Cover for a motor's terminal box. It keeps water and fingers from 400 V studs and must itself be earthed through the box.

Take the centre of the box's top rim as datum.

- Rim: 133 x 99 outside; opening 123 x 89 with 15 mm corner radii.
- Four M4 pan-head screws, heads Ø8, on a 123 x 89 pitch, into metal ears of 6.5 mm radius.
- A rubber gasket, 2 thick, lies on the rim inside the screws, its outer corners rounded to 23 mm. It seals when squeezed by a quarter.
- Stud tips end 2 mm below the rim plane, in the area up to 50 mm to one side and 13 mm across; stiff leads bend over them.

The lid may rise 35 mm above the rim. IP55, knocks in use, 4,000 a year.

Sealing and earthing meet at the screws. Under each I put a bare metal pad, 1.5 high, outside the gasket. The pads land on the box's ears, stop the 2 mm gasket at 25% squeeze and carry the earth current; paint covers the rest.

A flat plate would pass 3.5 mm above the live studs. I raise the middle to 16 mm with a 2.5 mm wall, which gives 17 mm over the studs and room for the leads. The roof's sides lean in by 33°, so it draws easily from the die and sheds water.

The flange is 4 thick and follows the rim, with an ear at each screw. The hollow's mouth matches the box opening, so the whole gasket is pressed.

Die casting in A380 forms roof, pads and drafted screw holes in one shot, which suits 4,000 a year. A low bead runs round the outer side of each screw head.

CAD program (CadQuery, mm):

```python
"""Lid. Heights count from the flange's underside, 1.5 above the box's rim."""

import cadquery as cq

DRAFT = 1.5
BOX_L = 129
BOX_W = 95
BOX_WALL = 3
RIM_L = 133
RIM_W = 99
EAR_R = 6.5
LID_PITCH = (123, 89)
LID_H, LID_T, LID_WALL, LID_CORNER, LID_SLOPE, LID_BEAD = 16, 4, 2.5, 12.5, 33, 1.8
GASKET_GAP = 1.5
GASKET_R = 23
CAVITY_R = 15
QUARTERS = (0, 90, 180, 270)


def rim_outline():
    """The lid's flange, with an ear at each corner."""
    x, y = (pitch / 2 + EAR_R for pitch in LID_PITCH)
    ear = [(RIM_L / 2, y - 18), (x, y - 15), (x, y), (x - 15, y), (x - 18, RIM_W / 2)]
    half = ear + [(-u, v) for u, v in reversed(ear)]
    points = half + [(-u, -v) for u, v in half]
    tips = "((>X or <X) and (>Y or <Y))"
    return (
        cq.Sketch()
        .polygon(points + points[:1])
        .vertices("not " + tips)
        .fillet(2)
        .reset()
        .vertices(tips)
        .fillet(EAR_R)
        .reset()
    )


def rounded(length, width, radius):
    """A rectangle with round corners."""
    return cq.Sketch().rect(length, width).vertices().fillet(radius).reset()


def roof(z, top, inset):
    """The sloping roof from z to top, with its upper edges rounded."""
    foot = (
        cq.Sketch()
        .rect(BOX_L - 2 * inset, BOX_W - 2 * inset)
        .vertices()
        .chamfer(LID_CORNER)
        .reset()
    )
    return (
        cq.Workplane("XY", origin=(0, 0, z))
        .placeSketch(foot)
        .extrude(top - z, taper=LID_SLOPE)
        .edges("not <Z")
        .fillet(2.5)
    )


# round the outer side of a screw's head
bead_profile = (
    cq.Sketch()
    .polygon([(4.4, 0), (EAR_R - 0.3, 0), (EAR_R - 0.4, LID_BEAD), (4.6, LID_BEAD), (4.4, 0)])
    .vertices(">Y")
    .fillet(0.6)
    .reset()
)
bead = cq.Workplane("XZ").placeSketch(bead_profile).revolve(180, (0, 0, 0), (0, 1, 0))

# the hollow's mouth is that of the box, so that the whole gasket is pressed
mouth = (
    cq.Workplane("XY")
    .placeSketch(rounded(BOX_L - 2 * BOX_WALL, BOX_W - 2 * BOX_WALL, CAVITY_R))
    .extrude(LID_H - LID_WALL, taper=2 * DRAFT)
)
hollow = roof(0, LID_H - LID_WALL, 1).intersect(mouth)

part = (
    cq.Workplane("XY")
    .placeSketch(rim_outline())
    .extrude(LID_T, taper=DRAFT)
    .union(roof(LID_T, LID_H, 0))
    .cut(hollow)
)

for angle, (u, v) in zip(QUARTERS, ((1, 1), (-1, 1), (-1, -1), (1, -1))):
    part = part.union(
        bead.rotate((0, 0, 0), (0, 0, 1), angle - 45).translate(
            (u * LID_PITCH[0] / 2, v * LID_PITCH[1] / 2, LID_T)
        )
    )

# bare pads, which also earth the lid and locate the gasket
pads = (
    cq.Workplane("XY")
    .rarray(*LID_PITCH, 2, 2)
    .rect(15, 15)
    .extrude(-GASKET_GAP)
    .intersect(cq.Workplane("XY").placeSketch(rim_outline()).extrude(-GASKET_GAP))
    .cut(
        cq.Workplane("XY")
        .placeSketch(rounded(RIM_L + 1, RIM_W + 1, GASKET_R + 0.5))
        .extrude(-GASKET_GAP)
    )
)
part = part.union(pads)

cone = cq.Solid.makeCone(2.5, 2.25, LID_T + GASKET_GAP)
holes = (
    cq.Workplane("XY", origin=(0, 0, -GASKET_GAP))
    .rarray(*LID_PITCH, 2, 2)
    .eachpoint(lambda loc: cone.moved(loc))
)

result = part.cut(holes)
```
